An accidental knock must not operate the rocker switch in the front of a rack socket strip, yet its light must stay visible. The cover goes over a bezel 25 mm long and 31 mm high; the rocker's raised end stands 7.0 mm out. The panel is 2 mm thick and carries a locating frame 34.7 × 37.7 mm, 1.5 mm high, broken for 12 mm at mid-length above and below. There, slots 10.4 mm long pass through the panel, 15.5 to 17.1 mm from centre, with a 45° slope behind their outer edges and a 0.7 mm chamfer at 45° on the front of these edges. The cover must come off by hand with less than 30 N, and stand no more than 15 mm out. The strip around it is 44.4 mm high. 20,000 a year, flame-retardant.

Clear PC V0 shows the light, takes knocks and is elastic enough for catches moulded in one piece with the cover.

The cover is 38 × 41 mm and 10 mm high with 1.5 mm walls. That leaves 1.5 mm over the rocker and 0.15 mm a side round the frame.

Two catches, 6 mm wide, hang from the roof inside the upper and lower walls. Starting at the roof gives them about 11 mm of free length. To pass the slot, each 0.5 mm barb bends its catch by as much: 1.5 × 1.5 × 0.5 / 11² = 0.9% strain, which polycarbonate stands repeatedly if the roots are rounded. In sharp corners at the roof this notch-sensitive plastic can crack, so each catch has a 0.5 mm radius all round its root. Hung from the rim, they would be only a few millimetres long and far too stiff.

The barbs' holding faces slope at 45° and match the panel's, so a straight pull releases them. Bending one catch takes 2400 × 6 × 1.5³ × 0.5 / (4 × 11³) = 4.6 N; with friction of 0.3 to 0.4 the two let go at an estimated 17 to 21 N, to be tested. Catches 10 mm wide, which would fill the slots, would let go at about 28 to 35 N, which can exceed the 30 N allowed. The necks stand beyond the rim, where two mould slides can form them.

CAD program (CadQuery, mm):

```python
"""Guard. A clip-on cover with a full rim. A catch hangs inside the upper and the lower wall; its barb lies on the slope behind the panel's slot, and lets go to a pull.

z = 0 is the panel's front face, and the cover stands out toward -z; y is vertical.
"""

from math import radians, tan
import cadquery as cq

DRAFT = 0.5
PLATE = 2
ROOT = 0.4  # inside radius where the walls meet the roof
GUSSET_AT = 17.1
GUARD_W, GUARD_H, GUARD_D, GUARD_WALL, GUARD_CORNER = 38, 41, 10, 1.5, 2.5
GUARD_ROOM = (GUARD_W - 2 * GUARD_WALL, GUARD_H - 2 * GUARD_WALL)
ROOF = GUARD_WALL - GUARD_D
CATCH_W, CATCH_T, CATCH_TIP, BARB = 6, 1.4, 4.2, 0.5  # two clear catches click behind the panel
CATCH_AT = GUSSET_AT + BARB - CATCH_T / 2
CATCH_ROOT = 0.5  # radius where the catches meet the roof, their most strained place


def drafted(width, height, corner, depth, angle=DRAFT):
    """A rounded rectangle extruded down from z = 0, narrowing by the draft."""
    outline = cq.Sketch().rect(width, height).vertices().fillet(corner)
    down = cq.Plane(origin=(0, 0, 0), xDir=(1, 0, 0), normal=(0, 0, -1))
    return cq.Workplane(down).placeSketch(outline).extrude(depth, taper=angle)


def guard_room():
    room = drafted(*GUARD_ROOM, GUARD_CORNER - GUARD_WALL, -ROOF)
    return room.faces("<Z").edges().fillet(ROOT)


inner, outer, lean = CATCH_AT - CATCH_T / 2, CATCH_AT + CATCH_T / 2, tan(radians(DRAFT))
catch = (
    cq.Workplane("YZ")
    .polyline([(inner + lean * ROOF, ROOF), (outer - lean * ROOF, ROOF), (outer, 0), (GUSSET_AT, BARB), (GUSSET_AT, PLATE),
               (outer, PLATE + BARB), (CATCH_AT, CATCH_TIP), (inner + lean * CATCH_TIP, CATCH_TIP)])
    .close()
    .extrude(CATCH_W / 2, both=True)
)
catch_roots = cq.selectors.BoxSelector((-CATCH_W, -CATCH_AT - 1, ROOF - 0.1), (CATCH_W, CATCH_AT + 1, ROOF + 0.1))
guard = (
    drafted(GUARD_W, GUARD_H, GUARD_CORNER, GUARD_D)
    .faces("<Z").edges().fillet(0.8)
    .cut(guard_room())
    .union(catch)
    .union(catch.mirror("XZ"))
    .edges(catch_roots).fillet(CATCH_ROOT)
)

result = guard
```
